Design the target that tells a robot's inductive switches where an axis is. It is held by two M4 screws 28 mm apart, and the switches pass 2.5 mm in front of it, parallel to the line of the screws, at up to 1.9 m/s; depending on the axis, their middles run 22 to 41 mm from that line. The switches are rated for 4 mm on steel, and the fitter must be able to shift the trip point by 3 mm either way. It carries no load but lives in dust and oil mist, and 1,600 are needed a year.

One shape should serve every axis, so the flag reaches 46 mm from the screw line, 5 mm past the middle of the farthest switch.

Mild steel gives the switch its full 4 mm range, which aluminium would shorten. With no load to carry, 2 mm sheet is enough, and zinc plating keeps rust off.

Each screw gets a slot 4.5 mm wide with 6 mm between its end centres, which is the 3 mm of shift each way. The slots end 19.25 mm from the middle. A width of 48 mm leaves 4.75 mm of metal beyond them.

The part is a flat outline with 2 mm corners, so laser cutting makes it complete, with no tool to pay for and no bend to vary the gap.

CAD program (CadQuery, mm):

```python
"""Sensor flag."""

import cadquery as cq

STRIP = 2
FLAG_W = 48
FLAG_SCREWS = 14
FLAG_SLIDE = 3
SCREW_CLEARANCE = 4.5  # M4

result = (
    cq.Workplane("XY")
    .center(0, (46 - 7) / 2)
    .rect(FLAG_W, 46 + 7)
    .extrude(STRIP)
    .edges("|Z")
    .fillet(2)
    .cut(
        cq.Workplane("XY")
        .pushPoints([(-FLAG_SCREWS, 0), (FLAG_SCREWS, 0)])
        .slot2D(2 * FLAG_SLIDE + SCREW_CLEARANCE, SCREW_CLEARANCE)
        .extrude(STRIP)
    )
)
```
